- Joins the front of one solar cell to the rear of the next, so that the two are in series.
- Cells are 0.13 mm thick and 91 mm long in the wire's direction. They lie in one plane, 2 mm apart. Datum: the middle of that gap.
- Sixteen such wires run side by side at 10.7 mm pitch, each soldered along a contact line on both cells. Together they carry 6.6 A.
- Wires on the front shade the cell.
- A 0.5 mm film on each side of the cells has to bury the wire.
- Must not touch a cell's edge where it changes sides.
- Sealed in, at -40 to +85 °C, for 25 years.
- 768 million a year.

The wire has to carry current without hiding much of the cell. Tinned copper of 0.3 mm does both: sixteen wires cover 16 x 0.3 / 182 = 2.6% of the cell's width, and 0.5 mm of film still buries them. At this volume the wire is cranked and cut straight from the spool.

One leg lies on a front face and the other on a rear face, so their centre lines are 0.13 + 0.3 = 0.43 mm apart. A 30° crank makes that step. With its 0.45 mm bend radii it is finished within 0.5 mm of the gap's middle, which leaves another 0.5 mm to each cell's edge.

Each leg is 89 mm long: 1 mm of gap and 88 mm on the cell. Current is thus collected over nearly the full 91 mm, and the end stops 3 mm short of the far edge.

CAD program (build123d, mm):

```python
"""Cell wire."""

from math import hypot, radians, tan
from build123d import *

CELL_T = 0.13
GAP = 2
WIRE_D = 0.3
WIRE_LAP = 88  # soldered length on a cell
CRANK_ANGLE = 30
CRANK_R = 0.45
WIRE_FRONT, WIRE_REAR = -WIRE_D / 2, CELL_T + WIRE_D / 2
CELL_WIRE_LEGS = (WIRE_LAP + GAP / 2, 0, WIRE_FRONT), (WIRE_LAP + GAP / 2, 0, WIRE_REAR)


def crank_path(first_leg, second_leg):
    """Centre line of a wire that steps from its first leg to its second at Y = 0."""
    (before, x0, z0), (after, x1, z1) = first_leg, second_leg
    run = hypot(x1 - x0, z1 - z0) / tan(radians(CRANK_ANGLE)) / 2
    return [(x0, -before, z0), (x0, -run, z0), (x1, run, z1), (x1, after, z1)]


legs = CELL_WIRE_LEGS

path = crank_path(*legs)
with BuildPart() as wire:
    with BuildLine():
        FilletPolyline(path, radius=CRANK_R)
    with BuildSketch(Plane(path[0], z_dir=(0, 1, 0))):
        Circle(WIRE_D / 2)
    sweep()

result = wire.part
```
